A robot joint's gear runs in grease, and next to it is a steel sensor ring with open windows. Keep the grease out of the windows without stiffening the sensor, whose hub and rim move against each other by a few micrometres.

Take the ring's flat back as zero. The windows lie between radius 27.5 and 33.5 mm; inside them is the hub, with a cable tube of Ø24.98 through its middle. The ring's back enters a Ø70 bore in the gear. When it is screwed home, 0.8 mm remains to a shoulder in that bore. At the shoulder's outer edge runs a groove 1.3 mm wide and 0.4 mm deep.

The grease may reach 80 °C. Two per arm, 4,000 a year.

Anything stiff across the windows would carry part of the torque and spoil the reading. A rubber disc 0.8 mm thick doesn't, and nitrile stands warm grease. The disc has a bead on its edge, so it is moulded, not cut from sheet.

The disc fills the 0.8 mm between ring and shoulder. The bead stands 1.5 mm high when free, and groove and gap together leave it 1.2 mm, so the ring's own screws squeeze it by a fifth. It is 0.8 mm wide at its root and narrows to 0.4, which leaves room in the 1.3 mm groove to bulge.

The bore is 24.7 mm, stretched by about 1% over the cable tube to seal there. The inner part is bonded to the hub, so only the band over the windows is free. The outside is Ø69.8, which drops into the Ø70 bore.

The part in OpenSCAD (millimetres):

```openscad
/* Grease membrane 25. It is stretched over the cable tube and bonded to the hub. The torque ring's screws squeeze its bead by a fifth in the circular spline's groove,
which shuts the grease off from the windows and from the bolted face. */

$fn = 192;

MEMBRANE = 0.8;  // rubber behind the torque ring's windows, which keeps the grease in
BEAD = 1.5;  // free height of the membrane's bead

screw = 4;
spline_circle = 77;
tube_d = 25;
spline_pilot = spline_circle - screw - 3;

// z = 0 is the torque ring's back.
module membrane_profile() {
    bore = tube_d / 2 - 0.15;
    outside = spline_pilot / 2 - 0.1;
    inside = spline_pilot / 2 - 0.9;
    polygon([
        [bore, 0],
        [outside, 0],
        [outside, -MEMBRANE],
        [outside - 0.2, -BEAD],
        [inside + 0.2, -BEAD],
        [inside, -MEMBRANE],
        [bore, -MEMBRANE]
    ]);
}

module membrane() {
    rotate_extrude() membrane_profile();
}

membrane();
```
